- Holds a depth camera behind a sloping window in the nose of a serving robot.
- Positions from the floor point between the drive wheels: x forward, y left, z up.
- It stands on two bosses with M4 threads at (231, ±89), tops at z = 141.
- The camera weighs 75 g and measures 92 x 26 x 18 mm. The middle of its back lies at (230.4, 0, 165.6). It looks forward and up, 49 degrees from vertical.
- Two M3 threads in the camera's back, 45 mm apart across the robot, must be reachable from behind.
- Only the camera's weight and driving shocks act on it. Dry, under covers.
- One per robot, 3,000 robots a year.

The camera's back lies almost straight above the two bosses but slopes at 49 degrees. One bend does it: the foot runs forward from the bosses, and the sheet then folds up and back through 131 degrees to lie behind the camera. The camera sits on the outer face, and its screws go in from behind.

With 75 g to carry, 2 mm aluminium 5052-H32 is enough. It bends to an inside radius of 2 mm and needs no coating under the covers. Laser cutting and one bend need no tool of their own.

The foot is 194 mm wide to reach both bosses. The flange is 124 mm wide, so the 92 mm camera is backed over its whole length. It has an opening of 16 x 24 mm in the middle. Holes are 4.5 mm for the foot and 3.4 mm for the camera.

CAD program (CadQuery, mm):

```python
"""Camera frame. x and y are the robot's; z = 0 is the foot's underside, 141 above the floor."""

import math
import cadquery as cq

SIDES = (1, -1)  # left, right
CLEAR = {3: 3.4, 4: 4.5, 5: 5.5, 6: 6.6, 10: 10.5}  # clearance holes by thread size
SHEET = 2
WINDOW_AT = (251.5, 0, 184)
WINDOW_SLOPE = 49
TOWER_Z = 138  # height above the floor of the face that the two bosses rise 3 from
CAMERA_SCREWS, CAMERA_BACK, CAMERA_PITCH = [(231, s * 89) for s in SIDES], 28, 45


def tan(degrees):
    return math.tan(math.radians(degrees))


WINDOW = cq.Plane(WINDOW_AT, (0, 1, 0), (math.sin(math.radians(WINDOW_SLOPE)), 0, math.cos(math.radians(WINDOW_SLOPE))))


def camera_frame():
    """A foot on the two bosses, folded up and back to lie behind the depth camera."""
    angle, half = 180 - WINDOW_SLOPE, 62
    back = WINDOW.toWorldCoords((0, 0, -CAMERA_BACK)) - cq.Vector(0, 0, TOWER_Z + 3)
    slope = back.z / math.sin(math.radians(WINDOW_SLOPE))
    corner, setback = back.x + slope * math.cos(math.radians(WINDOW_SLOPE)), 2 * SHEET * tan(angle / 2)
    bend_start = corner - setback
    front = bend_start - 1.5
    flange = cq.Plane(back, (0, 1, 0), WINDOW.zDir)  # y runs up the slope

    def side(up, depth):
        """A point of the flange, seen from the side."""
        p = flange.toWorldCoords((0, up, -depth))
        return p.x, p.z

    foot = (
        cq.Workplane("XY")
        .box(front - 222, 2 * 97, SHEET, centered=(False, True, False))
        .translate((222, 0, 0))
        .edges("|Z")
        .fillet(3)
        .cut(cq.Workplane("XY").pushPoints(CAMERA_SCREWS).circle(CLEAR[4] / 2).extrude(SHEET))
    )

    # the folded strip: tongue, bend and flange
    strip = (
        cq.Workplane("XZ")
        .moveTo(231, 0)
        .lineTo(bend_start, 0)
        .tangentArcPoint(side(setback - slope, 0), relative=False)
        .lineTo(*side(20, 0))
        .lineTo(*side(20, SHEET))
        .lineTo(*side(setback - slope, SHEET))
        .tangentArcPoint((bend_start, SHEET), relative=False)
        .lineTo(231, SHEET)
        .close()
        .extrude(half, both=True)
        .faces(">Z")
        .edges("not |Y")
        .fillet(4)
    )

    # camera screws and the opening between them
    screws = (
        cq.Workplane(flange)
        .pushPoints([(s * CAMERA_PITCH / 2, 0) for s in SIDES])
        .circle(CLEAR[3] / 2)
        .extrude(-SHEET)
    )
    opening = cq.Workplane(flange).placeSketch(cq.Sketch().rect(24, 16).vertices().fillet(3)).extrude(-SHEET)
    strip = strip.cut(screws).cut(opening)

    # inner corners where the strip leaves the foot
    return (
        foot.union(strip)
        .edges("|Z")
        .edges(cq.selectors.BoxSelector((front - 0.1, -half - 1, -1), (front + 0.1, half + 1, SHEET + 1)))
        .fillet(1)
    )


result = camera_frame()
```
